The front of a serving robot's low base needs a cover that hides the chassis, carries a light and keeps spilled drinks out of the body behind. Heights are from the floor, y rearward from the axle. The chassis top is at 75 mm and its front edge at y = −56; a wooden rail below it presents its front face at y = −58, with screws at x = ±35, height 57. Side skirts, 172 mm apart outside, end at height 75 and y = −58. The body's front panel leans back 8 degrees; its lower edge is at height 77.4, its back face at y = 58.2. The chassis widens from y = 68. A light strip 168 × 12 mm sits in front at height 39, held by M4 screws at x = 0 and ±72, its lead at x = −81. Keep 25 mm free above the floor. The robot may push against a wall with 22 N. A 5 mm thick band, taped to the cover's front at heights 51 to 76, stands out beyond the light and its screws and meets the wall first. One a year.

Water that runs back along the base top must not get under the front panel. I therefore make top, front and a rear upstand from one sheet, without a seam: 1.5 mm white ABS, laser-cut and bent hot over a form at two lines, with 2 mm inside radii.

The upstand rises 11.5 mm above the cover's top, behind the panel's foot. It stops water and sends it off both sides before the chassis widens. The price is that the cover cannot come off while the panel is in place.

The sheet is 172 mm wide, so it laps the skirts' top and front edges. Its front lies flat on the wooden rail, which takes the 22 N push. The 2 mm between chassis edge and cover leaves room for the bend. The front ends 28 mm above the floor. It has two holes for the rail screws, three for the light and a 5 mm one for its lead.

CAD program (FreeCAD, mm):

```python
"""Nose cover."""

import FreeCAD as App
import Part
from FreeCAD import Vector

SIDES = 1, -1
Y = Vector(0, 1, 0)
SKIN = 1.5
SKIN_BEND = 2  # inside radius of a hot bend
RAIL = 18
CLEAR_3 = 3.4
CLEAR_4 = 4.5
BASE_W, BASE_BOTTOM = 172, 28
CHASSIS_T = 9
CHASSIS_Z = 66
FLOOR_Z = CHASSIS_Z + CHASSIS_T
CHASSIS_FRONT = -56
NOSE_Y = CHASSIS_FRONT - SKIN_BEND
UPSTAND_Y = 62
UPSTAND_H = 13
BASE_RAIL_Z = CHASSIS_Z - RAIL / 2
COVER_SCREW_X = 35
STRIP_Z = 39
STRIP_SCREW_X = 72
STRIP_SCREWS = [(k * STRIP_SCREW_X, STRIP_Z) for k in (-1, 0, 1)]
STRIP_LEAD_X, STRIP_LEAD_HOLE = -81, 5

# (y, z) corners of the two bends
INSIDE_CORNERS = [(UPSTAND_Y - SKIN / 2, FLOOR_Z + SKIN), (NOSE_Y, FLOOR_Z)]
OUTSIDE_CORNERS = [(UPSTAND_Y + SKIN / 2, FLOOR_Z), (NOSE_Y - SKIN, FLOOR_Z + SKIN)]


def drill(shape, holes):
    return shape.cut([Part.makeCylinder(d / 2, depth, mouth, way) for mouth, way, d, depth in holes])


def bend_edges(shape, corners):
    places = [Vector(0, y, z) for y, z in corners]
    return [e for e in shape.Edges if any(e.CenterOfMass.distanceToPoint(p) < 0.01 for p in places)]


def bent_sheet(width):
    top = FLOOR_Z + UPSTAND_H
    outline = [
        (UPSTAND_Y - SKIN / 2, top),
        INSIDE_CORNERS[0],
        OUTSIDE_CORNERS[1],
        (NOSE_Y - SKIN, BASE_BOTTOM),
        (NOSE_Y, BASE_BOTTOM),
        INSIDE_CORNERS[1],
        OUTSIDE_CORNERS[0],
        (UPSTAND_Y + SKIN / 2, top),
    ]
    points = [Vector(-width / 2, y, z) for y, z in outline]
    sheet = Part.Face(Part.makePolygon(points + points[:1])).extrude(Vector(width, 0, 0))
    sheet = sheet.makeFillet(SKIN_BEND, bend_edges(sheet, INSIDE_CORNERS))
    return sheet.makeFillet(SKIN_BEND + SKIN, bend_edges(sheet, OUTSIDE_CORNERS))


def cover_holes(y):
    return [(Vector(side * COVER_SCREW_X, y - SKIN, BASE_RAIL_Z), Y, CLEAR_3, 2 * SKIN) for side in SIDES]


cover = bent_sheet(BASE_W)
cover = drill(cover, cover_holes(NOSE_Y))
cover = drill(cover, [(Vector(x, NOSE_Y, z), -Y, CLEAR_4, SKIN) for x, z in STRIP_SCREWS])
cover = drill(cover, [(Vector(STRIP_LEAD_X, NOSE_Y, STRIP_Z), -Y, STRIP_LEAD_HOLE, SKIN)])

result = cover
Part.show(result)
```
